Each end stop of a robot's shoulder is an aluminium sleeve, 60 mm outside, 49 mm bore and 56 mm long, its bore chamfered by 0.5 mm, that folds endwise when the arm overruns. It needs an end piece at both ends: one lies against a cast abutment with an M12 thread on the sleeve's axis, and the other is struck by a lug of the arm, whose flat is only 42 mm wide, with a peak of 225 kN. A fitter must be able to mount and remove the whole stop from the struck side with a hexagon key; 1,600 end pieces a year, outside any enclosure.

One shape serves both ends. It is a disc of the sleeve's 60 mm diameter and 5 mm thick, with a spigot 7 mm long that is pressed into the bore with 0.08 mm of interference.

An M12 thread runs right through its 12 mm. At the abutment it holds a set screw as a stud. A screw that turns in the threads of both cap and abutment draws nothing together, and the stop would sit loose. So the stud is set in its cap with high-strength thread locker, on threads free of oil, before the stop is mounted; the key then turns the whole stop and tightens it against the abutment. At the struck end the same hole stays empty and lets the key through to that stud, so nothing stands out where the lug hits.

The folding sleeve presses with 225,000 / 864 = 260 MPa on its ring. Cold-drawn 11SMnPb30 of this size, which turns and taps quickly, yields at about 300, and would be enough at the abutment. At the struck end it would be too weak: the lug's flat is narrower than the sleeve, and beside it the 5 mm disc has 225,000 / (π × 49.08 × 5) = 292 MPa of shear at the spigot, where this steel yields at about 170. So the caps are of 42CrMo4, hardened and tempered after tapping to a yield of 900 MPa, which is 520 in shear. Hardening can shift the spigot by a few hundredths of a millimetre, so this is turned to size afterwards. Each millimetre of the disc's root then has 1,460 N × 3 mm = 4,400 N mm of bending, and bears 900 × 5² / 4 = 5,600. The caps are blackened against rust.

CAD program (build123d, mm):

```python
"""Sleeve cap. Pressed into each end of a shoulder stop's crush sleeve: one carries the stud, and a key reaches that through the other"""

import math
from collections import namedtuple
from build123d import *

LEAD_IN = 1
REAM_STOCK = 0.3
PITCH = {3: 0.5, 4: 0.7, 5: 0.8, 6: 1, 8: 1.25, 10: 1.5, 12: 1.75, 16: 2, 20: 2.5, 24: 3}
SLEEVE_D = 60
SLEEVE_BORE = 49
SLEEVE_SPIGOT, SLEEVE_SPIGOT_L, SLEEVE_CAP_T = SLEEVE_BORE + 0.08, 7, 5
BUFFER_STUD = (12, 18)
NOTCH_DEPTH = 1.2
SIDE = Plane.YZ


def oblong(x0, x1, y0, y1, r=0):
    return [(x0, y0, r), (x1, y0, r), (x1, y1, r), (x0, y1, r)]


def centred(w, h, r=0):
    return oblong(-w / 2, w / 2, -h / 2, h / 2, r)


def outline(corners, inset=0):
    """A face from corners (x, y) or (x, y, radius), drawn in by inset."""
    points = [Vector(c[0], c[1]) for c in corners]
    hand = math.copysign(1, sum(a.cross(b).Z for a, b in zip(points, points[1:] + points[:1])))
    runs = []
    for k, corner in enumerate(corners):
        a, b = (points[k] - points[k - 1]).normalized(), (points[(k + 1) % len(points)] - points[k]).normalized()
        tip = points[k] + Vector(-a.Y - b.Y, a.X + b.X) * (hand * inset / (1 + a.dot(b)))
        if len(corner) > 2 and corner[2]:
            r, half = max(corner[2] - inset * hand * math.copysign(1, a.cross(b).Z), 0.5), math.acos(a.dot(b)) / 2
            runs.append([tip - a * r * math.tan(half), tip + (b - a).normalized() * r * (1 / math.cos(half) - 1), tip + b * r * math.tan(half)])
        else:
            runs.append([tip])
    edges = []
    for run, following in zip(runs, runs[1:] + runs[:1]):
        if len(run) > 1:
            edges.append(Edge.make_three_point_arc(*run))
        if (following[0] - run[-1]).length > 1e-6:
            edges.append(Edge.make_line(run[-1], following[0]))
    face = Face(Wire(edges))
    return face if face.normal_at().Z > 0 else -face


def half_section(steps):
    """The sketch of a round piece from (diameter, z) or (diameter, z, radius)."""
    return Plane.XZ * outline([(s[0] / 2, *s[1:]) for s in steps])


def round_body(steps, at=(0, 0), on=Plane.XY):
    """A solid of revolution; steps run from one end of its axis to the other."""
    return on * (Pos(*at) * Solid.revolve(half_section([(0, steps[0][1]), *steps, (0, steps[-1][1])]), 360, Axis.Z))


def prism(corners, z0, z1, on=Plane.XY, edge=0):
    solid = Solid.extrude(Pos(0, 0, z0) * outline(corners), (0, 0, z1 - z0))
    if edge:
        solid = solid.fillet(edge, [e for e in solid.edges() if abs(e.center().Z - (z0 + z1) / 2) > 1e-3])
    return on * solid


Seat = namedtuple("Seat", "name plane d rise open mouth", defaults=(0, 0))
Flat = namedtuple("Flat", "name plane w h rise")
Notch = namedtuple("Notch", "name plane length")
Holes = namedtuple("Holes", "name plane spots d depth kind pitch over mouth", defaults=("drill", 0, 0, 0))


def tap_drill(holes):
    """Diameter and depth of the hole under a thread."""
    pitch = holes.pitch or PITCH[holes.d]
    return round(holes.d - pitch + 0.01, 1), holes.depth + math.ceil(2 * pitch)


def countersink(holes):
    """Diameter of a 90 degree countersink where the drill starts."""
    return holes.d + 2 * (holes.mouth + holes.over)


def cutters(f):
    """What a machined feature takes away."""
    if isinstance(f, Seat):
        mouth = [(f.d, f.mouth - LEAD_IN), (f.d + 2 * LEAD_IN, f.mouth), (f.d + 2 * LEAD_IN, f.mouth + 0.5)] if f.mouth else [(f.d, f.rise)]
        return [round_body([(f.d, 0), *mouth], on=f.plane)]
    if isinstance(f, Flat):
        return [prism(centred(f.w, f.h), 0, f.rise, f.plane)]
    if isinstance(f, Notch):
        vee = [(0, -NOTCH_DEPTH), (2 * NOTCH_DEPTH, NOTCH_DEPTH), (-2 * NOTCH_DEPTH, NOTCH_DEPTH)]
        run_out = Pos(-f.length / 2, 0, -NOTCH_DEPTH) * Solid.make_cone(0, 2 * NOTCH_DEPTH, 2 * NOTCH_DEPTH)
        return [f.plane * prism(vee, -f.length / 2, f.length / 2, SIDE), f.plane * run_out]
    steps = [(f.d, -f.depth), (f.d, -f.mouth), (countersink(f), f.over)] if f.mouth else [(f.d, -f.depth), (f.d, f.over)]
    if f.kind == "tap":
        core, deep = tap_drill(f)
        steps = [(core, -deep), (core, -f.depth), *steps]
    elif f.kind == "ream":
        steps = [(f.d - REAM_STOCK, -f.depth - 1), (f.d - REAM_STOCK, -f.depth), *steps]
    return [round_body(steps, at, f.plane) for at in f.spots]


def sink(*features):
    """Cuts seats and holes into the part being built."""
    if features:
        add([cutter for f in features for cutter in cutters(f)], mode=Mode.SUBTRACT)


def closed(steps):
    return [(0, steps[0][1]), *steps, (0, steps[-1][1])]


def make_turned(steps, *features):
    with BuildPart() as piece:
        revolve(half_section(steps), Axis.Z)
        sink(*features)
    return piece.part


# 42CrMo4, hardened and tempered after tapping to a yield of 900 MPa; the spigot is turned to size afterwards
SLEEVE_CAP = [(SLEEVE_D - 2, -SLEEVE_CAP_T), (SLEEVE_D, 1 - SLEEVE_CAP_T), (SLEEVE_D, 0), (SLEEVE_SPIGOT, 0), (SLEEVE_SPIGOT, SLEEVE_SPIGOT_L - 0.5), (SLEEVE_SPIGOT - 1, SLEEVE_SPIGOT_L)]
SLEEVE_CAP_THREAD = Holes("stud", Plane.XY.offset(SLEEVE_SPIGOT_L), [(0, 0)], BUFFER_STUD[0], SLEEVE_SPIGOT_L + SLEEVE_CAP_T, "tap")

result = make_turned(closed(SLEEVE_CAP), SLEEVE_CAP_THREAD)
```
